This is the first reduction wheel in a small servo, fixed to the stub of a steel pinion, whose eleven teeth are ground down there to 3.34 mm diameter; the stub enters from above. Its driver, 9 mm away, has nine teeth of module 0.3, 20° pressure angle, shifted by +0.3, and pushes with 5.8 N at up to 18,300 rpm. With the wheel's underside as zero, the driver's teeth reach from -1.1 to +1.3 mm, a fixed deck lies at -0.3 mm and another gear passes overhead at +1.7 mm. Float can close that upper gap by 0.3 mm, and 0.4 mm must remain. The shafts' seats are moulded, each within a 0.12 mm zone. Greased; 40,000 a year.

The driver and the centres leave 51 teeth, a ratio of 5.67:1. They are shifted by -0.3 to suit the driver's +0.3, and measure 15.72 mm over the tips.

The gear overhead sets the thickness: 1.7 less 0.3 of float and 0.4 of clearance leaves 1 mm. That is enough for 5.8 N, so the wheel is plain brass, turned and hobbed, with no hardening.

Moulded centres scatter, so the teeth are cut 0.06 mm thin. The shafts may then come about 0.08 mm closer before the mesh binds. Two seats at the far sides of their zones could use more than that, so the centres still need gauging. Backlash this early in the train is divided by all the later ratios and hardly shows at the output.

The bore is 3.3 mm and grips the stub with 0.04 mm. A small countersink on the upper face starts the stub as it is pressed in.

The part in CadQuery (millimetres):

```python
"""First wheel."""

import math
import cadquery as cq

EDGE = 0.2
MODULES = (0.3, 0.3, 0.3, 0.5)  # from the motor to the output
WHEEL_TEETH = (51, 49, 47, 33)
PRESSURE_ANGLE = 20
SHIFT = 0.3  # pinions +, wheels -
BACKLASH = (0.06, 0.06, 0.06, 0.03)  # off the wheels; the fine meshes leave room for the moulded centres
WHEEL_W = (1, 1.6, 2, 5.2)
WHEEL_BORES = (3.3, 4, 5.5)


def polar(radius, degrees):
    return radius * math.cos(math.radians(degrees)), radius * math.sin(math.radians(degrees))


def tip_d(module, teeth, shift):
    return module * (teeth + 2 + 2 * shift)


def toothed(module, teeth, shift, backlash=0):
    """An involute spur gear's outline, with a tooth on +x."""
    # One arc for each flank, and no fillet at its root
    alpha, pitch, pitch_r = math.radians(PRESSURE_ANGLE), 360 / teeth, module * teeth / 2
    base_r, root_r, tip_r = pitch_r * math.cos(alpha), pitch_r + module * (shift - 1.25), tip_d(module, teeth, shift) / 2
    foot_r = max(root_r, base_r)
    half = (module * (math.pi / 2 + 2 * shift * math.tan(alpha)) - backlash) / (2 * pitch_r) + math.tan(alpha) - alpha
    rolls = [(r, math.acos(base_r / r)) for r in (foot_r, (foot_r + tip_r) / 2, tip_r)]
    points = [(r, math.degrees(half - math.tan(roll) + roll)) for r, roll in rolls]
    (_, foot), (middle_r, middle), (_, tip) = points
    outline = cq.Workplane("XY").moveTo(*polar(root_r, -foot))
    for k in range(teeth):
        a = k * pitch
        if foot_r > root_r:
            outline = outline.lineTo(*polar(foot_r, a - foot))
        outline = (
            outline
            .threePointArc(polar(middle_r, a - middle), polar(tip_r, a - tip))
            .threePointArc(polar(tip_r, a), polar(tip_r, a + tip))
            .threePointArc(polar(middle_r, a + middle), polar(foot_r, a + foot))
        )
        if foot_r > root_r:
            outline = outline.lineTo(*polar(root_r, a + foot))
        outline = outline.threePointArc(polar(root_r, a + pitch / 2), polar(root_r, a + pitch - foot))
    return outline.close()


def wheel_outline(mesh):
    return toothed(MODULES[mesh], WHEEL_TEETH[mesh], -SHIFT, BACKLASH[mesh])


mesh = 0

result = (
    wheel_outline(mesh)
    .extrude(WHEEL_W[mesh])
    .faces(">Z")
    .workplane(origin=(0, 0, 0))
    .cskHole(WHEEL_BORES[mesh], WHEEL_BORES[mesh] + 2 * EDGE, 90)
)
```
